- Open compacts ride on a dial with their hinged lids pointing inward. This part supports two lids and keeps the compacts from turning.
- Datum: dial's top face, midway between the lids; x radially outward, y tangential, z up.
- Lids: 74 mm across, 8 thick, axes at x 0, y ±56, undersides at z 33. The cups' axes lie at x 84. Hold each lid within 1 mm along y.
- Dial: M6 threads at x 0, y ±85.
- A drip tray passes over at z 44.
- Room: x -35 to 27, y ±115.
- Load: if the part meets an obstacle, the dial's clutch slips at 40 N m, which is 133 N along y at 0.3 m radius.
- Operators' hands touch it all shift. Foundation drips on it, and it is washed.
- Yearly need: 320.

Each lid needs support at one height and a stop on both sides. A folded channel does both from one laser-cut blank with two bends. I chose 1.5 mm stainless 304, which stands washing without paint, and tumble it because hands reach its edges.

- **Channel 200 × 32:** each lid lies on two walls, so it cannot rock inward or outward.
- **Notches with their floor at 33 mm:** they carry the lid at its natural open height. At the walls' inner faces the lid is 2 × √(37² - 14.5²) = 68.1 mm wide. The notch is 69.5, which leaves 0.7 mm a side. At 84 mm from the cup's axis that is about 0.5° of turn.
- **Flared mouth:** each notch opens by 3 mm a side over its 5 mm height, so the lid finds its place. The top corners are rounded 2 mm.
- **Walls 38 mm high:** they end 3 mm below the lid's top and 6 mm below the tray.
- **Two 6.6 mm holes** in the floor take M6 screws into the dial.

The model, in OpenSCAD:

```openscad
// Lid rest. Each lid lies in a notch of both walls, which turns the compact square to its nest.
// It is drawn with its length along x, which is the brief's y.

$fn = 96;
eps = 0.01;

function pair(size) = [-size / 2, size / 2];

SIDES = [-1, 1];
CLEARANCE_M6 = 6.6;
SHEET = 1.5;

LANES = pair(112);
NEST_T = 10;
REST_L = 200;
REST_W = 32;
REST_SCREWS = pair(170);
CRADLE_W = 69.5;
CRADLE_H = 5;
CRADLE_FLARE = 3;
CRADLE_R = 2;
LID_RISE = 23;

floor_z = NEST_T + LID_RISE;
half = CRADLE_W / 2;
top = floor_z + CRADLE_H;
mouth = half + CRADLE_FLARE;

// An upright section with its two lower corners rounded by r.
module trough(width, height, r) {
    hull() {
        for (side = SIDES)
            translate([side * (width / 2 - r), r]) circle(r);
        translate([-width / 2, r]) square([width, height - r]);
    }
}

// A folded sheet along x, open at the top, inside bend radius t.
module channel(length, width, height, t) {
    rotate([90, 0, 90])
        linear_extrude(length, center = true)
            difference() {
                trough(width, height, 2 * t);
                translate([0, t]) trough(width - 2 * t, height, t);
            }
}

module notch() {
    polygon([
        [-half, floor_z], [half, floor_z],
        [mouth, top], [mouth, top + eps],
        [-mouth, top + eps], [-mouth, top]
    ]);
}

// The walls seen from the side, with the corners along the top rounded.
// It runs on below the floor, so that the lower corners stay square.
module side_view() {
    offset(r = CRADLE_R) offset(delta = -CRADLE_R)
        difference() {
            translate([-REST_L / 2, -2 * CRADLE_R])
                square([REST_L, top + 2 * CRADLE_R]);
            for (x = LANES)
                translate([x, 0]) notch();
        }
}

difference() {
    intersection() {
        channel(REST_L + 2 * eps, REST_W, top + eps, SHEET);
        rotate([90, 0, 0])
            linear_extrude(REST_W + 2 * eps, center = true) side_view();
    }
    for (x = REST_SCREWS)
        translate([x, 0, -eps])
            cylinder(d = CLEARANCE_M6, h = SHEET + 2 * eps);
}
```
